- Covers the upright joint at the front of a two-piece skirt, which hides the drives under an etcher's load lock.
- Skirt: brushed stainless steel 304 sheet, 1 mm thick and 546 mm high. At the front it is round, with an outer radius of 101 mm.
- Joint: a 1 mm gap over the full height, in the middle of the round front.
- The left half is fitted first and the right half after it. Both come off for service, so the strip may be fixed to the right half only and must lap over the left one.
- No load but an occasional touch. The operator stands in front of it, so it is in full view.
- Clean laboratory air, wiped with solvent.
- 30 a year.

The joint is in full view in the middle of the front, so the cover should look like part of the skirt. I make it from the same 1 mm brushed 304 sheet, which also spot-welds to the right half without a visible screw.

The strip is 15 mm wide. Over a 1 mm gap that leaves a lap of 7 mm on each side: one takes the spot welds, the other hides the left half's edge and lets it slip out from underneath. It runs the skirt's full 546 mm, so no gap shows at top or bottom.

It is rolled to an inner radius of 101 mm, the skirt's outer radius. A flat strip would stand off by 15² / (8 x 101) = 0.28 mm at its edges, which would show as a dark line and catch wiping cloths.

A strip already cut to 15 mm would stay flat, as the rolls leave a few centimetres straight at each end of a sheet. So a sheet 546 mm high and 120 mm wide is rolled first, and the strip is laser-cut from its middle. Rolling and laser cutting need no tool of their own for 30 pieces a year.

The model, in FreeCAD:

```python
"""Skirt strip."""

import FreeCAD as App
import Part
from FreeCAD import Vector

NOSE_R = 100
SKIRT_T = 1
SKIRT_H = 546
STRIP_W = 15

outer = Part.makeCylinder(NOSE_R + 2 * SKIRT_T, SKIRT_H)
inner = Part.makeCylinder(NOSE_R + SKIRT_T, SKIRT_H)
ring = outer.cut(inner)
block = Part.makeBox(STRIP_W, 2 * NOSE_R, SKIRT_H, Vector(-STRIP_W / 2, -2 * NOSE_R, 0))

result = ring.common(block).removeSplitter()
Part.show(result)
```
